- Gives one of six M10 bolts that hold a cabinet on a vehicle's aluminium frame something to pull on.
- Datum: the bolt's upright axis and the frame's top face.
- It sits in the right-angled corner between a side rail, 60 mm deep, and a cross beam, 40 mm deep. Both have upright faces 35 mm from the bolt's axis.
- A 2 mm deck lies flat on the frame's top and over this piece.
- The bolt comes from below, with a 16 mm hexagon head that needs a socket.
- Load: 2.4 kN up or down, from a stocked cabinet on a 3 g bump.
- Open to road spray from below.
- Needed: 1,200 a year.

A bolt in a corner can be held from two sides, so this is a gusset: a triangle with 130 mm legs along rail and beam, cut from 10 mm 6061-T6 to weld to the frame. Laser cutting gives the outline and the 11 mm hole in one go, and there is nothing to bend.

If one leg carried everything, the root would see 2,400 N × 35 mm / (130 × 10² / 6) = 39 MPa. Two legs share it.

The tips are left 20 mm wide instead of sharp, so that the weld has metal to end on. The long side is cut off at a slant, which saves weight where no load runs. The top lies flush with the frame, and the deck stays flat.

CAD program (FreeCAD, mm):

```python
"""Mount plate."""

import math
import FreeCAD as App
import Part
from FreeCAD import Vector

MOUNT_PLATE = (130, 20, 10)
MOUNT_EDGE = 35


def outline(*corners):
    """A flat face through corners (u, v), or (u, v, radius) where they are rounded."""
    points, ends, edges = [Vector(c[0], c[1], 0) for c in corners], [], []
    for k, (p, c) in enumerate(zip(points, corners)):
        a, b = (points[k - 1] - p).normalize(), (points[(k + 1) % len(points)] - p).normalize()
        r, half = c[2] if len(c) > 2 else 0, a.getAngle(b) / 2
        ends.append((p + a * (r / math.tan(half)), p + (a + b).normalize() * (r / math.sin(half) - r), p + b * (r / math.tan(half))) if r else (p, p, p))
    for (start, middle, end), following in zip(ends, ends[1:] + ends[:1]):
        if (end - start).Length > 1e-6:
            edges.append(Part.Arc(start, middle, end).toShape())
        if (following[0] - end).Length > 1e-6:
            edges.append(Part.LineSegment(end, following[0]).toShape())
    return Part.Face(Part.Wire(edges))


(leg, tip, t), a = MOUNT_PLATE, MOUNT_EDGE
plate = outline((a, a, 4), (a - leg, a, 2), (a - leg, a - tip, 10), (a - tip, a - leg, 10), (a, a - leg, 2)).extrude(Vector(0, 0, -t))
plate = plate.cut(Part.makeCylinder(5.5, t + 2, Vector(0, 0, -t - 1)))

result = plate
Part.show(result)
```
